The thin upper skin of a drone's wing would flutter and lift over the main spar, because the spar lies below it. One support on each side of the pod joins the two.

- Spanwise room: 759 mm between the faces of two thick metal ribs.
- Height: the spar's flat top is 10.4 mm below the skin's inner glue face, constant along the span.
- Two light ribs, 3 mm thick, cross at 247 and 507 mm from the inner end. They are already in place, and their upper edges may be notched no deeper than 5.5 mm.
- The part is laid in from above, before the skin is closed.
- Skin suction pulls on it with 0.11 N/mm at ultimate load.
- The skin is ASA, bonded warm, and surfaces reach 60 °C in the sun.
- Needed: 80 a year.

A strip standing on edge fills the height with the least material. It is 1.5 mm ASA sheet, the skin's own plastic, so both take the same adhesive and grow alike with heat. Laser cutting gives the outline directly.

It is 756.3 mm long and about 10.3 mm deep, which leaves a glue line at the spar and 1.35 mm of room at each end. Where the light ribs cross, I slot it from below and keep a continuous 5 mm band along the top. The band drops into the shallow rib notches, so the skin is supported without a break and the ribs keep most of their depth. The slots are 4.5 mm wide for 3 mm ribs, which allows for position errors and for growth during warm bonding. The room at the ends is for that growth too: from 20 °C to the 60 °C of bonding the strip grows 2.7 mm and the aluminium spar under it 0.7 mm. With only 0.15 mm at each end, the strip would outgrow its room by 1.7 mm, and jam and bow between the thick ribs. So I take another 1.2 mm off each end, and leave the slots in line with the light ribs. Laid in midway, the strip has 2.7 mm of room for 2.0 mm of growth. The pull is small: 0.11 N/mm over a 1.5 mm edge is 0.07 MPa in the glue.

The part in build123d (millimetres):

```python
"""Side spar web."""

import math
from bisect import bisect
from collections import namedtuple
from functools import cache
from build123d import *

BOND = 0.15
SIDES = (1, -1)  # left and right, or upper and lower
ROOT_CHORD = 600
ROOT_DEPTH = 84
CENTRE_Y, SEAM_Y, TIP_Y, SEAM_LAP = 1130, 1620, 2830, 20  # the outer skins are in panels that the router takes
TIP_NOSE, TIP_CHORD, TIP_DEPTH = -70, 435, 62
CAMBER, EDGE_R, SKIN = 0.36, 2, 0.5  # share of the half depth that the mean line rises; trailing edge radius; wall
Spar = namedtuple("Spar", "x z outer wall start centre rise walls guide")  # the outer wing's tube and its inner end; the centre wing's box, its axis over the tube's, its webs and flanges; a guide's length
MAIN_SPAR = Spar(-165, 10, (30, 50), 2, 805, (70, 66), 2.5, (1.6, 3), 16)
PLY_RIB = 3
MILLED_RIB = 16
CENTRE_RIB_Y = (500, 760, CENTRE_Y - 4)
STRINGER_T = 1.5
WEB_AT = 156
WEB_BAND = 5
END_EASE = 1.2  # taken off each end, since the strip outgrows the spar when it is bonded warm
WING_BOLT_Y = 245
FLAP_CHORD = 100
FLAP_DEPTH = 28
BOOM_Y = 1020


def sin(a):
    return math.sin(math.radians(a))


def cos(a):
    return math.cos(math.radians(a))


def faired(rows, x):
    """The row at x, on curves that pass through the given rows and never overshoot them."""
    k = min(max(bisect([r[0] for r in rows], x) - 1, 0), len(rows) - 2)
    h = rows[k + 1][0] - rows[k][0]
    t, out = (x - rows[k][0]) / h, []
    for i in range(1, len(rows[0])):
        p, q, r = ((rows[j + 1][i] - rows[j][i]) / (rows[j + 1][0] - rows[j][0]) for j in (max(k - 1, 0), k, min(k + 1, len(rows) - 2)))
        m, n = (2 * a * b / (a + b) if a * b > 0 else 0 for a, b in ((p, q), (q, r)))
        a, b = rows[k][i], rows[k + 1][i]
        out.append(a + q * t * h if not 0 <= t <= 1 else (1 + 2 * t) * (1 - t) ** 2 * a + t * (1 - t) ** 2 * h * m + t * t * (3 - 2 * t) * b + t * t * (t - 1) * h * n)
    return out


def spline(points):
    return Edge.make_spline([Vector(p) for p in points], parameters=list(range(len(points))))


def closed(*runs):
    """A closed wire: the edges, and straight lines through the points between them."""
    ends = [(r.position_at(0), r.position_at(1)) if isinstance(r, Edge) else (Vector(r), Vector(r)) for r in runs]
    gaps = [(a[1], b[0]) for a, b in zip(ends, ends[1:] + ends[:1])]
    return Wire([e for r, (a, b) in zip(runs, gaps) for e in ([r] if isinstance(r, Edge) else []) + ([Edge.make_line(a, b)] if (a - b).length > 1e-6 else [])])


def naca(s):
    """Share of the greatest thickness at s of the chord."""
    return 10 * (0.2969 * math.sqrt(s) - 0.126 * s - 0.3516 * s ** 2 + 0.2843 * s ** 3 - 0.1015 * s ** 4)


def aerofoil(chord, depth, camber, way, inset=0):
    """One side of a section, as (x, z) from its nose at the origin back to the round trailing edge; it ends in the flap's straight wedge."""
    crest, hinge, end = 0.3 * chord, chord - FLAP_CHORD, chord - EDGE_R
    wedge = (FLAP_DEPTH / 2 - EDGE_R) / (end - hinge)

    def height(d):
        t = (d - crest) / (hinge - crest)
        half = (depth / 2 * naca(d / chord) / naca(0.3) if d <= crest else EDGE_R + wedge * (end - d) if d >= hinge else
                depth / 2 + (FLAP_DEPTH - depth) / 2 * t * t * (3 - 2 * t) - wedge * (hinge - crest) * t * t * (t - 1))
        return half + way * camber * (half - EDGE_R * d / end)

    points = [(-inset, 0)]
    for d in [crest * (k / 14) ** 2 for k in range(1, 15)] + [crest + (hinge - crest) * k / 8 for k in range(1, 9)] + [hinge + (end - hinge) * k / 3 for k in (1, 2, 3)]:
        slope = math.atan((height(d + 0.001) - height(d - 0.001)) / 0.002)
        points.append((-d - inset * math.sin(slope), way * (height(d) - inset * math.cos(slope))))
    return points


class Foil:
    """A wing, ruled between two sections: y, nose, chord, depth."""

    def __init__(self, root, tip, camber):
        self.root, self.tip, self.camber = root, tip, camber

    @cache
    def ruling(self, way, inset):
        ends = []
        for y, nose, chord, depth in (self.root, self.tip):
            r, centre = EDGE_R - inset, nose - chord + EDGE_R
            ends.append([Vector(nose + x, y, z) for x, z in aerofoil(chord, depth, self.camber, way, inset)] + [Vector(centre - r * cos(45), y, way * r * sin(45)), Vector(centre - r, y, 0)])
        return list(zip(*ends))

    def side(self, y, way, inset, frame=Location()):
        """One side where the plane y of the frame cuts it, in that frame; the last two points run round the trailing edge."""
        back = frame.inverse()
        pairs = [[(back * Pos(p)).position for p in pair] for pair in self.ruling(way, inset)]
        return [a + (b - a) * ((y - a.Y) / (b.Y - a.Y)) for a, b in pairs]

    def under(self, way, back, y, frame=Location()):
        """Where that plane cuts the straight line under the skin which starts so far behind the root's nose."""
        k = faired([(-a.X, k) for k, (a, _) in enumerate(self.ruling(way, SKIN + BOND)[:-2])], back)[0]
        return Vector(*faired([(k, *p) for k, p in enumerate(self.side(y, way, SKIN + BOND, frame)[:-2])], k))

    def half(self, y0, y1, way, inset=0, skirt=0):
        """The upper or lower half between two stations; skirt runs it on past the chord plane."""
        wires = []
        for y in (y0, y1):
            points = self.side(y, way, inset)
            hem = [points[-1] + Vector(-0.1, 0, -way) * skirt, points[0] + Vector(0.1, 0, -way) * skirt] if skirt else []
            wires.append(closed(spline(points[:-2]), Edge.make_three_point_arc(*points[-3:]), *hem))
        return self.between(wires, y1 - y0)

    def between(self, wires, length):
        return Solid.extrude(Face(wires[0]), (0, length, 0)) if self.root[1:] == self.tip[1:] else Solid.make_loft(wires, ruled=True)

    def wire(self, y, inset=0, blunt=False, frame=Location(), move=lambda p: p):
        """The whole section; blunt ends it short of the trailing edge."""
        upper, lower = ([move(p) for p in self.side(y, way, inset, frame)] for way in SIDES)
        if blunt:
            return closed(spline(upper[:-3]), spline(lower[:-3][::-1]))
        return closed(spline(upper[:-2]), Edge.make_three_point_arc(upper[-3], upper[-1], lower[-3]), spline(lower[:-2][::-1]))

    def body(self, y0, y1, inset=0, blunt=False):
        return self.between([self.wire(y, inset, blunt) for y in (y0, y1)], y1 - y0)


WING_ROOT = (0, ROOT_CHORD, ROOT_DEPTH)
CENTRE = Foil((0, *WING_ROOT), (CENTRE_Y, *WING_ROOT), CAMBER)
OUTER = {s: Foil((s * CENTRE_Y, *WING_ROOT), (s * TIP_Y, TIP_NOSE, TIP_CHORD, TIP_DEPTH), CAMBER) for s in SIDES}
MIDDLE_RUN, SIDE_RUN = ((a + MILLED_RIB / 2 + BOND, b - MILLED_RIB / 2 - BOND) for a, b in ((-WING_BOLT_Y, WING_BOLT_Y), (WING_BOLT_Y, BOOM_Y)))


def web_depth(y):
    """From the upper skin down to the main spar."""
    foil, top = (CENTRE, MAIN_SPAR.rise + MAIN_SPAR.centre[1] / 2) if y < CENTRE_Y else (OUTER[1], MAIN_SPAR.outer[1] / 2)
    return foil.under(1, WEB_AT, y).Z - MAIN_SPAR.z - top - BOND


run = SIDE_RUN
depth = web_depth
ribs = CENTRE_RIB_Y[:2]

length = run[1] - run[0]
with BuildPart() as part:
    with BuildSketch(Plane.XZ):
        # x = 0 stays at the start of the run, so that the slots stay in line with the ribs
        Polygon((END_EASE, 0), (END_EASE, -depth(run[0])), (length - END_EASE, -depth(run[1])), (length - END_EASE, 0), align=None)
        for y in ribs:
            with Locations((y - run[0], -WEB_BAND)):
                Rectangle(PLY_RIB + 1.5, 40, align=(Align.CENTER, Align.MAX), mode=Mode.SUBTRACT)
        if run[0] < SEAM_Y < run[1]:
            with Locations((SEAM_Y - run[0], 0)):
                Rectangle(2 * SEAM_LAP + 3, 2 * (SKIN + 2 * BOND), mode=Mode.SUBTRACT)
    extrude(amount=STRINGER_T / 2, both=True)

result = part.part
```
